The front idler of a rubber track must move to tension it. Design the piece that carries the idler's spindle and slides in the track frame's beam. Take the idler axis in its middle position as datum.

- Spindle: 30 mm diameter, doesn't turn.
- Beam: 32 × 72 mm inside, less its tolerance; its mouth is 55 mm behind the datum and its centreline 10 mm below.
- Next spindle through the beam: 30 mm diameter, 260 mm behind.
- Jack screw: M12, parallel to the beam, 55 mm above the datum, pushing off a fixed pad that starts 126 mm behind.
- Clamping bolt: presses on the piece's side 140 mm behind, on the beam's centreline.

Travel is 20 mm back and 30 mm forward. Loads are 4.3 kN rearward from the track and 3.9 kN upward over a kerb. Sand and salt water get in. 300 a year.

One plate can do all of this: a tail in the beam, an eye for the spindle and a heel for the screw. I plasma-cut it from 30 mm S355, which welds well to the spindle, then mill the 30.2 mm hole and the chamfers.

The tail is 30 × 69 mm, loose enough for the tightest beam, with 3 mm chamfers to clear the beam's inside corners. It reaches 215 mm back. Fully out, 130 mm is still guided and the clamping bolt still bears on it; fully in, it stops 10 mm short of the next spindle. Strength doesn't set its height: 3.9 kN at 85 mm gives only 14 MPa.

The heel is 18 mm long and tapped M12. The track's 4.3 kN acts on it 30.5 mm above the tail, for about 88 MPa, which S355 carries easily. The 6 mm radius at its foot sets its length. On a heel 25 mm long, that radius would meet the beam's mouth after about 18 mm, which is 2 mm short of the inward travel asked for. So the heel's rear face is 28 mm behind the datum. At the full 20 mm the radius ends 1 mm short of the mouth, even with the tail against the beam's roof.

The model, in CadQuery:

```python
"""Slider. Its tail is chamfered to clear the beam's inside corners.

y runs rearward from the idler's axis, which lies at z = 126; z = 0 is the ground.
"""

import cadquery as cq

TRACK_BAND = 10
TREAD_H = 14
RUN_Z = TREAD_H + TRACK_BAND
IDLER_R = 102
IDLER = (0, RUN_Z + IDLER_R)
SPINDLE_D = 30
BEAM = (40, 80, 4)
BEAM_Z = 116
SLIDER_T, SLIDER_H, SLIDER_TAIL, SLIDER_CHAMFER = 30, 69, 215, 3  # it fits the smallest bore that the beam's tolerances give
HEEL_Y = (10, 28)  # the radius at its foot stays out of the beam's mouth with the idler fully in
HEEL_TOP = 196
OUTRIGGER = (50, 50, 4)
OUTRIGGER_Z = BEAM_Z + BEAM[1] / 2 + OUTRIGGER[1] / 2
JACK_Z = OUTRIGGER_Z


def side_plate(points, thickness):
    """A flat piece that stands in the side view, half of its thickness to each side.

    The third number at a point rounds that corner.
    """
    plate = cq.Workplane("YZ").polyline([p[:2] for p in points]).close().extrude(thickness / 2, both=True)
    for y, z, r in points:
        plate = plate.edges("|X").edges(cq.selectors.NearestToPointSelector((0, y, z))).fillet(r)
    return plate


def slider_outline():
    low, high = BEAM_Z - SLIDER_H / 2, BEAM_Z + SLIDER_H / 2
    return [(-32, low, 20), (SLIDER_TAIL, low, 8), (SLIDER_TAIL, high, 8), (HEEL_Y[1], high, 6), (HEEL_Y[1], HEEL_TOP, 5),
            (HEEL_Y[0], HEEL_TOP, 5), (HEEL_Y[0], high + 5, 6), (-32, high + 5, 22)]


spindle_hole = cq.Workplane("YZ").center(*IDLER).circle((SPINDLE_D + 0.2) / 2).extrude(SLIDER_T, both=True)
jack_hole = cq.Workplane("XZ", origin=(0, HEEL_Y[1], JACK_Z)).circle(6).extrude(HEEL_Y[1] - HEEL_Y[0])

slider = (
    side_plate(slider_outline(), SLIDER_T)
    .faces("|X").edges().chamfer(SLIDER_CHAMFER)
    .cut(spindle_hole)
    .cut(jack_hole)
)

result = slider
```
